Carrier tape 8 ±0.3 mm wide and up to 1.4 mm thick is wound on this part, which is 178 mm across, at most 14.4 mm wide and 65 g, and turns on an arbor through a 12.8 to 13.5 mm hole. About that hole's axis lie three key slots 120° apart, at least 1.5 mm wide and reaching a 20.2 mm circle, and a winding surface at least 50 mm across between walls 8.4 to 9.9 mm apart; the tape pulls 10 N at 172 mm diameter against one key, and its inner end must hold without adhesive yet slide out freely. The front shows the tape level and takes labels 100 × 50 and 100 × 40 mm, static must drain at under 10^9 ohms a square even in dry rooms, and 1,000,000 a year are needed without assembly labour.

A million a year without assembly labour means one injection moulding, in carbon-filled HIPS so that static drains even in dry air.

Side slides form the tape channel. The flanges thin from 1.45 mm at the 53 mm drum to 0.9 mm at the rim, which frees the slides, saves mass and keeps the gap at 8.6 to 9.7 mm.

Two opposed 3 mm slots take the tape's end into openings through the hub. They also lie where the slides meet, so no flash line crosses the drum.

The key presses with 10 × 86 / 7.85 = 110 N. A boss, six ribs and two front webs carry this to the drum. Pockets from the rear keep the walls even, and 0.5° of draft frees their cores.

One 24 mm front window, from radius 32 to 77 mm, shows the level and leaves room for labels above and below, each with a raised line to align it. Three rear windows save resin.

The model, in build123d:

```python
"""Reel."""

from math import radians, sin, tan
from build123d import *

REEL_D = 178  # EIA-481 size A
DRUM_D = 53  # EIA-481 size N, 50 at least
DRUM_WALL = 1.2
GAP = 8.6  # at the drum, EIA-481 size W1, 8.4 to 9.9
WALL = 1.45  # hub webs and flange roots
WIDTH = GAP + 2 * WALL  # EIA-481 size W2, 14.4 at most
RIM = 0.9  # the flanges thin toward the rim at 0.5 degrees, which frees the slides
RIM_ROUND = 0.4  # leads the tape in
DRUM_ROUND = 0.3  # at the flange roots; leaves 8 of flat drum for the tape
SLOT_W = 3  # takes the end of the tape
SLOT_PAST = 0.15  # beyond the drum at the front, so the slots stay open across the whole gap
DRAFT = 0.5  # all hollows of the hub widen toward the rear
FLARE = WIDTH * tan(radians(DRAFT))  # a side, over the whole width
ARBOR_D = 13  # at the narrow end, EIA-481 size C, 12.8 to 13.5
LEAD_IN = 0.3  # for arbor and key, at the rear
KEYWAYS = 3
KEYWAY_PITCH = 360 / KEYWAYS
KEYWAY_W = 2  # at the narrow end, EIA-481 size B, 1.5 at least
KEYWAY_CIRCLE = 20.4  # at the narrow end, EIA-481 size D, 20.2 at least
BOSS_D = 22.4
BOSS_R, HUB_R = BOSS_D / 2, DRUM_D / 2 - DRUM_WALL  # the ribs run between these
BOSS_FACE_D = 22.8
BOSS_SUNK = 0.15  # depth
BOSS_WALL = 1.1  # round the boss's pockets
RIBS = 6  # behind the webs
RIB_PITCH = 360 / RIBS
RIB = 1.0  # root of the two middle ribs; the four beside the openings are 0.2 thicker
POCKET_CORNER, ROOT_ROUND = 0.7, 0.3
OPENINGS = 2
OPENING_INSET = 0.7  # from the radial line that a rib stands on
OPENING_CORNER = 0.3
WINDOW_IN, WINDOW_OUT, REAR_WINDOW_OUT = 32, 77, 78  # radii
WINDOW_W = 24
WINDOW_CORNER = 4.5
WINDOW_ROUND = 0.8
WINDOW_DRAFT = 3
REAR_WINDOWS = 3
REAR_WINDOW_ANGLE, REAR_WINDOW_INSET = 55, 7
LINE_L, LINE_W = 40, 0.8
LINE_H = 0.3
BEVEL = 45  # flanks of the lines, edge of the boss's face, and lead-in
LINE_PLACES = [(0, 14), (-3, -62)]  # the lower line is set a little to the left


def sector(inner, outer, angle, inset, corner):
    """A ring sector about +X, with its straight sides set in and its corners rounded."""
    spread = outer * tan(radians(angle / 2))
    with BuildSketch() as outline:
        Circle(outer)
        Circle(inner, mode=Mode.SUBTRACT)
        with Locations((inset / sin(radians(angle / 2)), 0)):
            Polygon((0, 0), (outer, -spread), (outer, spread), align=None, mode=Mode.INTERSECT)
        fillet(outline.vertices(), corner)
    return outline.sketch


def spool():
    """Both flanges on a solid drum."""
    rim_r, drum_r = REEL_D / 2, DRUM_D / 2
    with BuildPart() as blank:
        with BuildSketch(Plane.YZ) as half:
            Polygon((0, 0), (rim_r, 0), (rim_r, RIM), (drum_r, WALL), (drum_r, WIDTH - WALL),
                    (rim_r, WIDTH - RIM), (rim_r, WIDTH), (0, WIDTH), align=None)
            fillet(half.vertices().group_by(Axis.X)[1], DRUM_ROUND)
            fillet(half.vertices().group_by(Axis.X)[-1], RIM_ROUND)
        revolve(axis=Axis.Z)
    return blank.part


def arbor_hole():
    """The EIA-481 arbor hole and its keyways, at the rear face."""
    keyway_r = KEYWAY_CIRCLE / 2 + FLARE
    with BuildSketch() as outline:
        Circle(ARBOR_D / 2 + FLARE)
        with PolarLocations(keyway_r / 2, KEYWAYS):
            SlotOverall(keyway_r, KEYWAY_W + 2 * FLARE)
    return outline.sketch


def hub_holes():
    """What runs right through the hub: arbor hole, hub openings and tape slots."""
    opening = sector(BOSS_R - FLARE, HUB_R + FLARE, RIB_PITCH, OPENING_INSET - FLARE, OPENING_CORNER + FLARE)
    with BuildPart() as holes:
        with BuildSketch():
            add(arbor_hole())
            with PolarLocations(0, OPENINGS):
                add(opening)
            with PolarLocations(DRUM_D / 2 + SLOT_PAST + FLARE, OPENINGS):
                Rectangle(2 * DRUM_WALL, SLOT_W + 2 * FLARE, align=(Align.MAX, Align.CENTER))
        extrude(amount=WIDTH, taper=DRAFT)
    return holes.part


middle, front = Plane.XY.offset(WIDTH / 2), Plane.XY.offset(WIDTH)
rear_window = sector(WINDOW_IN, REAR_WINDOW_OUT, REAR_WINDOW_ANGLE, REAR_WINDOW_INSET, WINDOW_CORNER)
hub_pocket = sector(BOSS_R, HUB_R, RIB_PITCH, RIB / 2 - FLARE, POCKET_CORNER)
boss_pocket = sector(ARBOR_D / 2 + BOSS_WALL, BOSS_R - BOSS_WALL, KEYWAY_PITCH,
                     KEYWAY_W / 2 + BOSS_WALL, POCKET_CORNER)

with BuildPart() as reel:
    add(spool())  # the front face has a fine etched grain, drawn smooth

    # Front window, which shows how much tape is left
    with BuildSketch() as window:
        Circle(WINDOW_OUT)
        Circle(WINDOW_IN, mode=Mode.SUBTRACT)
        Rectangle(REEL_D / 2, WINDOW_W, align=(Align.MIN, Align.CENTER), mode=Mode.INTERSECT)
        fillet(window.vertices(), WINDOW_CORNER)
    cutter = extrude(amount=WALL, taper=WINDOW_DRAFT, mode=Mode.PRIVATE)
    mirror(cutter, middle, mode=Mode.SUBTRACT)

    # Rear windows, and a rounded outer edge on every window
    with BuildSketch():
        with PolarLocations(0, REAR_WINDOWS):
            add(rear_window)
    extrude(amount=WALL, taper=WINDOW_DRAFT, mode=Mode.SUBTRACT)
    mouths = [wire for face in reel.faces().filter_by(Plane.XY) for wire in face.inner_wires()]
    fillet([edge for wire in mouths for edge in wire.edges()], WINDOW_ROUND)

    # Holes of the hub, with a lead-in round the arbor hole and its keyways
    add(hub_holes(), mode=Mode.SUBTRACT)
    with BuildSketch():
        add(arbor_hole())
        offset(amount=LEAD_IN)
    extrude(amount=2 * LEAD_IN, taper=BEVEL, mode=Mode.SUBTRACT)

    # Pockets behind the webs and the boss leave the ribs and even walls
    with BuildSketch():
        for start in (RIB_PITCH, -RIB_PITCH):
            with PolarLocations(0, OPENINGS, start):
                add(hub_pocket)
        with PolarLocations(0, KEYWAYS, KEYWAY_PITCH / 2):
            add(boss_pocket)
    extrude(amount=WIDTH - WALL, taper=DRAFT, mode=Mode.SUBTRACT)
    fillet(reel.edges(Select.LAST).group_by(Axis.Z)[-1], ROOT_ROUND)

    # Sunk face of the boss
    with BuildSketch(front):
        Circle(BOSS_FACE_D / 2)
    extrude(amount=-BOSS_SUNK, taper=BEVEL, mode=Mode.SUBTRACT)

    # Raised lines that place the labels
    with BuildSketch(front):
        with Locations(*LINE_PLACES):
            SlotOverall(LINE_L, LINE_W)
    extrude(amount=LINE_H, taper=BEVEL)

result = reel.part
```
